Two sliding jaws on an engraver's vise are kept from lifting by a cover strip on each side of the channel in which their nuts run. From the channel's centre line, its edge is 16 mm out and the base's side 32 mm out; the base is 181 mm long. The nuts' necks reach 8.7 mm out and their shoulders 15.95 mm, and each jaw, which slides on the strip's top and straddles the base, leaves 3.10 mm above the shoulders. Six screw places lie 21 mm out at 34 mm pitch, centred along the base: M3, but the second and fifth places take M4 screws that go on down. Clamping lifts each strip with about 375 N at each nut, 12.5 mm out. Two per vise make 600 a year.

The strip is both hold-down and slideway, so its thickness sets how much the jaws rock. It is laser-cut from 4 mm 5052 sheet and faced to 3 mm, which leaves 0.1 mm of play; sheet as rolled would vary too much. Anodising resists the sliding.

It runs from 9 to 31.7 mm out. The inner edge clears the nuts' necks by 0.3 mm and covers their shoulders. The outer edge stays 0.3 mm inside the base, so that the base, and not a laser-cut edge, guides the jaws.

All six screws are countersunk flush, as the jaws pass over them. The lift acts 8.5 mm inside the screw line: 375 x 8.5 = 3,190 N mm. Over one pitch, less a 9 mm countersink, the stress is 3,190 / (25 x 3²/6) = 85 MPa, under half of the sheet's yield.

The model, in FreeCAD:

```python
"""Vise strip, drawn about its own middle, which lies 20.35 mm out from the channel's centre line; +x points outward, and z = 0 is the underside."""

import FreeCAD as App
import Part
from FreeCAD import Vector

VISE_W = 64
VISE_YS = (62, 243)
STRIP_IN, STRIP_T, STRIP_SCREW_X, STRIP_YS = 9, 3, 21, [67.5 + 34 * k for k in range(6)]
STRIP_OUT = VISE_W / 2 - 0.3
VISE_BOLT_YS = STRIP_YS[1::3]  # two screws of each row run on into the base plate: the vise lifts off when they are out
STRIP_SCREW_YS = [y for y in STRIP_YS if y not in VISE_BOLT_YS]
CLEAR = {2: 2.4, 2.5: 2.9, 3: 3.4, 4: 4.5, 5: 5.5, 6: 6.6}


def window(u, v, width, height, radius, thickness):
    """A plate with rounded corners about (u, v)."""
    plate = Part.makeBox(width, height, thickness, Vector(u - width / 2, v - height / 2, 0))
    return plate.makeFillet(radius, [e for e in plate.Edges if e.BoundBox.ZLength > thickness / 2])


def drill(work, places, d, depth, sink):
    """Holes from each place down into the work; sink: the diameter of a 90 degree countersink or lead-in."""
    for place in places:
        work = work.cut(Part.makeCylinder(d / 2, depth, place - Vector(0, 0, depth)))
        sink_depth = (sink - d) / 2
        work = work.cut(Part.makeCone(d / 2, sink / 2, sink_depth, place - Vector(0, 0, sink_depth)))
    return work


STRIP_X = (STRIP_OUT + STRIP_IN) / 2

strip = window(0, 0, STRIP_OUT - STRIP_IN, VISE_YS[1] - VISE_YS[0], 1, STRIP_T)
for d, ys in ((3, STRIP_SCREW_YS), (4, VISE_BOLT_YS)):
    places = [Vector(STRIP_SCREW_X - STRIP_X, y - sum(VISE_YS) / 2, STRIP_T) for y in ys]
    strip = drill(strip, places, CLEAR[d], STRIP_T, sink=2.24 * d)

result = strip
Part.show(result)
```
